**Camera holder on a robot's wrist**

The camera has a dovetail rail and must slide in, lock with a hand tool and come off again. The datum is the upper end and centreline of a bracket leg; x runs down the leg.

- Leg: 35 mm wide, 36 mm long, with Ø4.5 holes at x 10 and x 30, both at y −2. Screws come through from behind.
- Camera: 0.2 kg, 45 mm wide, with its rear face at x 0.
- Rail: 14 mm wide at its free face, 2 mm high, with 60° flanks, from x 10 to x 60.
- A hand may press the camera along the rail with 100 N. It should not slip.
- The rail must not be dented by screw points.
- Workshop air, 3,000 a year.

A screw bearing on the rail would dent it, so the block itself closes on the rail. It is milled from 6061-T6, 36 × 25.4 × 14.29 mm. A dovetail groove, 14.1 mm wide, lets the rail slide in with 0.1 mm of play and grips 26 mm of it.

A 2.5 mm slit beside the groove's middle runs down to a 2 mm floor, which acts as a hinge. One M4 cross screw at x 20, 8 mm up, pulls the jaw in: its hole is Ø4.5 in the jaw and threaded in the fixed side.

To hold 100 N at a friction of 0.15, the flanks need about 290 N. By leverage about the hinge that is 510 N at the screw, plus some 770 N to bend the hinge through 0.1 mm. An M4 screw gives both. The grip should still be tested.

Two M4 threads, 8 mm deep, meet the leg's holes and end below the groove.

The model, in CadQuery:

```python
"""Dovetail clamp."""

import math
import cadquery as cq

PITCH = {2: 0.4, 2.5: 0.45, 3: 0.5, 4: 0.7, 6: 1, 8: 1, 12: 1}
CLEARANCE = {2: 2.4, 2.5: 2.9, 3: 3.4, 4: 4.5, 6: 6.6}


def tan(degrees):
    return math.tan(math.radians(degrees))


CLAMP_LENGTH, CLAMP_WIDTH, CLAMP_HEIGHT, CLAMP_SCREWS, PINCH_X, PINCH_Z = 36, 25.4, 14.287, ((10, -2), (30, -2)), 20, 8
SLIT, SLIT_Y, SLIT_FLOOR, RAIL_PLAY = 2.5, 4.25, 2, 0.1
RAIL_WIDTH, RAIL_HEIGHT, RAIL_ANGLE = 14, 2, 60


def tap_drill(d):
    return round(d - PITCH[d], 2)


def drill_depth(d, thread):
    return thread + 2 * PITCH[d]


def tapped_hole(d, thread):
    """Up from the origin, ending in the drill's point."""
    drill, depth = tap_drill(d), drill_depth(d, thread)
    return (
        cq.Workplane("XZ")
        .polyline([
            (0, 0),
            (d / 2, 0),
            (d / 2, thread),
            (drill / 2, thread),
            (drill / 2, depth),
            (0, depth + 0.3 * drill),
        ])
        .close()
        .revolve(360, (0, 0), (0, 1))
    )


def dovetail(top, width=RAIL_WIDTH):
    """The camera's rail, in section, hanging from z = top."""
    wide, narrow = width / 2, width / 2 - RAIL_HEIGHT / tan(RAIL_ANGLE)
    return [(-wide, top - RAIL_HEIGHT), (wide, top - RAIL_HEIGHT), (narrow, top), (-narrow, top)]


def make_dovetail_clamp():
    half = CLAMP_WIDTH / 2
    rail = cq.Workplane("YZ").polyline(dovetail(CLAMP_HEIGHT, RAIL_WIDTH + RAIL_PLAY)).close().extrude(CLAMP_LENGTH)
    slit = cq.Workplane("XY", origin=(0, SLIT_Y, SLIT_FLOOR)).box(
        CLAMP_LENGTH, SLIT, CLAMP_HEIGHT, centered=(False, True, False)
    )
    clamp = (
        cq.Workplane("XY")
        .box(CLAMP_LENGTH, CLAMP_WIDTH, CLAMP_HEIGHT, centered=(False, True, False))
        .cut(rail)
        .cut(slit)
    )
    for x, y in CLAMP_SCREWS:
        clamp = clamp.cut(tapped_hole(4, 8).translate((x, y, 0)))
    pinch = cq.Workplane("XZ", origin=(PINCH_X, half, PINCH_Z))
    return (
        clamp
        .cut(pinch.circle(2).extrude(CLAMP_WIDTH))
        .cut(pinch.circle(CLEARANCE[4] / 2).extrude(half - SLIT_Y))
    )


result = make_dovetail_clamp()
```
